- Joins the upper body and legs of a life-size figure to the single post that carries it.
- Datum: the post's axis, at its top end. The post is a tube of 40 mm outside and 34 mm inside diameter, held in a 50 mm steel socket that ends at the same level.
- Hips: two upright steel leaves, 56 mm ahead. Each has a tongue on top, 11 mm wide, 5 mm thick and 5 mm long. The tongues are centred 65 mm to the right and 71 mm to the left.
- On top: a 20 mm square cross tube, 110 mm long, 56 mm ahead; and an upright conduit with a 16 mm bore, 6 mm ahead and 6 mm to the right.
- Leads pass from the post into the conduit. One more, with an 11 mm passage, comes up beside it.
- Load: a figure of about 30 kg centred 56 mm ahead, plus 50 N down on a hand 0.5 m ahead.

The load is a forward bending moment: 30 × 9.81 × 0.056 + 50 × 0.5 = 41.5 N m. A flat plate takes it, laser-cut from 6 mm S355 and welded to the rest of the frame.

In front, where the hips are, it is 164 mm wide; it narrows to 48 mm behind the post. At the socket's front edge it is still about 142 mm wide, but the load gathers into the 50 mm socket. That width alone gives 50 × 6²/6 = 300 mm³ and 138 MPa, well under the 355 MPa at which S355 yields. The thickness also takes the whole 5 mm tongue of each hip leaf and leaves 1 mm for weld.

The slots are 11.4 x 6 mm, so the leaves locate themselves with a little play before welding. They aren't symmetrical, because the leaves aren't.

A 16 mm hole continues the conduit's bore, and an 11 mm hole passes the other lead. Both fall inside the post's 34 mm bore, with about 4 mm of metal between them. The rest of the plate closes the post and rests on it.

The part in build123d (millimetres):

```python
"""Pelvis plate. The post's axis is at x = 48, y = 0, and its top end at z = 1050; ahead is -x and left is -y."""

from collections import namedtuple
from build123d import *

SUB = Mode.SUBTRACT
LEFT, RIGHT = SIDES = (-1, 1)
FAR = 2000
UP = Rot(0, 0, 0)


def block(x0, x1, y0, y1, z0, z1, mode=Mode.ADD, at=UP):
    with Locations(at * Pos((x0 + x1) / 2, (y0 + y1) / 2, (z0 + z1) / 2)):
        Box(abs(x1 - x0), abs(y1 - y0), abs(z1 - z0), mode=mode)


def boss(d, z0, z1, spots=((0, 0),), at=UP, mode=Mode.ADD):
    with Locations(*[at * Pos(x, y, (z0 + z1) / 2) for x, y in spots]):
        Cylinder(d / 2, abs(z1 - z0), mode=mode)


def bore(d, z0, z1, spots=((0, 0),), at=UP):
    boss(d, z0, z1, spots, at, SUB)


def slab(face, z0, z1, at=UP, mode=Mode.ADD):
    extrude(at * Pos(0, 0, z0) * face, amount=z1 - z0, dir=at.z_axis.direction, mode=mode)


def polygon(points, corner=0):
    face = Face(Wire.make_polygon(points))
    return face.fillet_2d(corner, face.vertices()) if corner else face


POST_X = 48
BODY_X = -8
LEG_Y = 68
HIP_Z = 1020
BONE_D = 20
TUBE_WALL = 2
WASHER_T = 1
Hinge = namedtuple("Hinge", "r t bolt pin pin_l pin_r tang washer")
LARGE = Hinge(18, 5, 8, 5, 10, 12, 30, 33)
PELVIS_Z = HIP_Z + LARGE.tang
PELVIS_T = 6
CONDUIT, SCREEN_WAY = (POST_X - 6, 6), (POST_X + 2, -10)  # the head's leads are drawn straight through post and conduit, with their plugs on
TONGUE_W = 11


def tongue_slot(x, y):
    block(x - TONGUE_W / 2 - 0.2, x + TONGUE_W / 2 + 0.2, y - LARGE.t - WASHER_T, y, 0, FAR, SUB)


half = [(BODY_X - 18, 82), (BODY_X + 18, 82), (POST_X + 31, 24)]
with BuildPart() as plate:
    slab(polygon(half + [(x, -y) for x, y in half[::-1]], 6), PELVIS_Z, PELVIS_Z + PELVIS_T)
    bore(BONE_D - 2 * TUBE_WALL, 0, FAR, [CONDUIT])
    bore(11, 0, FAR, [SCREEN_WAY])
    for side in SIDES:
        tongue_slot(BODY_X, side * LEG_Y)

result = plate.part
```
